Each corner of a multirotor carries its motors on two arms. This is one of them, and it joins the motor plates to the body plates. Distances run along the arm from the motor's axis.

- Motor plates above and below, 3 mm thick: slots 10.1 × 4.25 mm, centred at 15 mm.
- Body plates above and below, 3 mm thick: slots 12.1 × 4.25 mm, centred at 128 mm.
- Spacers hold each pair of plates 20.0 mm apart; the arm must not rattle between them.
- The arm itself may not stand proud of the plates' outer faces.
- With the upper body plate off, the arm must stay fast on the lower one, held from below.
- Load: 15 N upward at the motor's axis.
- As light as that allows. No carbon fibre.
- 1,200 a year.

The load bends the arm upward, so I stand the sheet on edge: 4 mm phenolic laminate, routed flat. The body is 20.15 mm tall against the 20 mm spacers, so the screws spring the plates onto it and take out the rattle. Tabs 10 and 12 mm long reach 2.9 mm into the 3 mm plates and stay below their faces. Reliefs of 1.1 mm radius at their roots let the shoulders seat square.

Five triangular windows, alternately turned, leave a truss with 4 mm chords. At the inner end of the last window, 113 mm out, each chord carries 15 × 113 / 16.15 = 105 N on 16 mm², or 7 MPa. The strut runs on 12 mm behind the root tab, so its edges bear on the plates and resist the bending.

A T-slot through the lower root tab takes an M3 screw from below and a square nut, seated 3.8 mm above the plate.

The model, in FreeCAD:

```python
"""End strut."""

import FreeCAD as App
import Part
from FreeCAD import Vector
from math import hypot

PLATE = 3
POST_L, GRIP = 20, 0.15  # the struts stand taller than the spacers, so that the screws spring the plates onto them
BAY = POST_L + GRIP
M3_CLEAR = 3.2
RELIEF = 1.1  # corner relief for a 2 mm cutter
STRUT = 4
STRUT_START = 4
TAB_PLAY = 0.1
MOTOR_TAB = (10, 20)
TRUSS_CHORD, TRUSS_WEB, TRUSS_PITCH, TRUSS_START = 4, 4, 15, 42
END_STRUT = dict(angle=29.2, offset=9.7, end=146, tab=(122, 134), windows=5, sleeve=52)
NUT_POCKET = (7.8, 2.2)
NUT_SEAT = 3.8
NUT_SLOT = 8
Z = Vector(0, 0, 1)


def upright_edges(shape):
    """The edges that run through the thickness of the strut."""
    return [e for e in shape.Edges if abs(e.CenterOfMass.z - STRUT / 2) < 0.01]


def slot(length, width):
    """A round-ended slot along x, centred on the origin, as thick as the strut."""
    x, r = (length - width) / 2, width / 2
    wire = Part.Wire([
        Part.makeLine(Vector(-x, -r, 0), Vector(x, -r, 0)),
        Part.Arc(Vector(x, -r, 0), Vector(x + r, 0, 0), Vector(x, r, 0)).toShape(),
        Part.makeLine(Vector(x, r, 0), Vector(-x, r, 0)),
        Part.Arc(Vector(-x, r, 0), Vector(-x - r, 0, 0), Vector(-x, -r, 0)).toShape(),
    ])
    return Part.Face(wire).extrude(Vector(0, 0, STRUT))


def long_side(strut, side):
    """The edges of the top (side 1) or bottom (side -1) of the plate with its tabs, in order along x."""
    y, tip, deep = side * BAY / 2, side * (BAY / 2 + PLATE - TAB_PLAY), side * (BAY / 2 - RELIEF)
    edges = []
    x = STRUT_START
    for start, end in (MOTOR_TAB, strut["tab"]):
        before, after = start - 2 * RELIEF, end + 2 * RELIEF
        edges += [
            Part.makeLine(Vector(x, y, 0), Vector(before, y, 0)),
            Part.Arc(Vector(before, y, 0), Vector(start - RELIEF, deep, 0), Vector(start, y, 0)).toShape(),
            Part.makeLine(Vector(start, y, 0), Vector(start, tip, 0)),
            Part.makeLine(Vector(start, tip, 0), Vector(end, tip, 0)),
            Part.makeLine(Vector(end, tip, 0), Vector(end, y, 0)),
            Part.Arc(Vector(end, y, 0), Vector(end + RELIEF, deep, 0), Vector(after, y, 0)).toShape(),
        ]
        x = after
    edges.append(Part.makeLine(Vector(x, y, 0), Vector(strut["end"], y, 0)))
    return edges


def strut_blank(strut):
    """A plate on edge, x from the motor toward the body, with a tab up and down at each end and a Warren truss between."""
    high = BAY - 2 * TRUSS_CHORD
    half = TRUSS_PITCH - TRUSS_WEB * hypot(TRUSS_PITCH, high) / high
    corners = [Vector(-half - 2, -high / 2, 0), Vector(half + 2, -high / 2, 0), Vector(0, high / 2, 0)]
    window = Part.Face(Part.makePolygon(corners + corners[:1])).extrude(Vector(0, 0, STRUT))
    window = window.makeFillet(1.6, upright_edges(window))

    body_end = Part.makeLine(Vector(strut["end"], -BAY / 2, 0), Vector(strut["end"], BAY / 2, 0))
    motor_end = Part.makeLine(Vector(STRUT_START, BAY / 2, 0), Vector(STRUT_START, -BAY / 2, 0))
    outline = Part.Wire(long_side(strut, -1) + [body_end] + long_side(strut, 1)[::-1] + [motor_end])
    blank = Part.Face(outline).extrude(Vector(0, 0, STRUT))

    # round the ends of the plate, then the tips of the tabs
    blank = blank.makeFillet(0.5, [
        e for e in upright_edges(blank)
        if min(abs(e.CenterOfMass.x - STRUT_START), abs(e.CenterOfMass.x - strut["end"])) < 0.01
    ])
    tab_tip = BAY / 2 + PLATE - TAB_PLAY
    blank = blank.makeFillet(1, [
        e for e in upright_edges(blank) if abs(abs(e.CenterOfMass.y) - tab_tip) < 0.01
    ])

    cuts = [
        window.rotated(Vector(0, 0, 0), Z, 180 * k).translated(Vector(TRUSS_START + k * TRUSS_PITCH, 0, 0))
        for k in range(strut["windows"])
    ]
    screw = Vector(sum(strut["tab"]) / 2, -BAY / 2, 0)
    cuts.append(slot(2 * NUT_SLOT, M3_CLEAR).rotated(Vector(0, 0, 0), Z, 90).translated(screw))
    cuts.append(slot(*NUT_POCKET).translated(screw + Vector(0, NUT_SEAT + NUT_POCKET[1] / 2, 0)))
    for tool in cuts:
        blank = blank.cut(tool)
    return blank.removeSplitter()


result = strut_blank(END_STRUT)
Part.show(result)
```
